- Job: the running part of a guide wheel that rolls in the V-shaped slot of an aluminium rail on a desktop plotter.
- Slot: 45° lips, 9.2 wide at the rail's face, narrowing to a 6.2 throat. The axle is 9.96 from that face.
- Inside: two 625 bearings (5 × 16 × 5) with a shim, 10 across and 1 thick, between their inner rings. The shim must stay centred while the axle is pushed in.
- Parts clamped against the inner rings stand 11 apart and must not rub on the tyre.
- At some wheels, a smooth-backed belt 1.4 thick passes between the wheel and the slot's floor, 6 below the rail's face.
- Load about 10 N, at about 90 rpm, without lubrication. The wheel must run true and quietly.
- 24,000 a year; dry, with paper dust.

Dry rolling on aluminium suits acetal, which slides well and machines cleanly. The V must run true to both bearings, so the tyre is turned from bar with V, seats and rib all cut in one chucking. A mould would leave that alignment to two cores and to shrinkage.

It is 24 across with 45° flanks and a 5.2 tread. The flanks seat when the tread is 2 below the rail's face, which puts the axle 10 from it; at 9.96 they are lightly loaded. The tread fits the 6.2 throat and leaves 4 above the slot's floor for the belt.

The seats are 15.92, so the 16 mm bearings press in with 0.08 of interference, helped by 0.3 lead-ins. A rib 1 thick separates them, and its 10.3 bore centres the shim.

The tyre is 10 wide against 11 over the bearings, so its sides stay 0.5 clear of the clamped parts.

CAD program (FreeCAD, mm):

```python
"""Wheel tyre. 45 degree flanks for the V-slot, blended into the tread; a 625 bearing is pressed against each side of the middle rib."""

import FreeCAD as App
import Part
from FreeCAD import Vector

WHEEL_D, WHEEL_W, TREAD_W, TREAD_R = 24, 10, 5.2, 2.5
SHIM_D, SHIM_T = 10, 1
SEAT_D, RIB_D, LEAD_IN = 15.92, SHIM_D + 0.3, 0.3  # the rib centres the shim for the axle

flank = (WHEEL_W - TREAD_W) / 2
half = [(WHEEL_D / 2, TREAD_W / 2), (WHEEL_D / 2 - flank, WHEEL_W / 2), (SEAT_D / 2 + LEAD_IN, WHEEL_W / 2), (SEAT_D / 2, WHEEL_W / 2 - LEAD_IN), (SEAT_D / 2, SHIM_T / 2), (RIB_D / 2, SHIM_T / 2)]
points = [Vector(r, 0, z) for r, z in half + [(r, -z) for r, z in half[::-1]]]
section = Part.Face(Part.makePolygon(points + points[:1]))
tyre = section.revolve(Vector(0, 0, 0), Vector(0, 0, 1), 360)

tread_edges = [e for e in tyre.Edges if isinstance(e.Curve, Part.Circle) and abs(e.Curve.Radius - WHEEL_D / 2) < 1e-6]
tyre = tyre.makeFillet(TREAD_R, tread_edges)

result = tyre
Part.show(result)
```
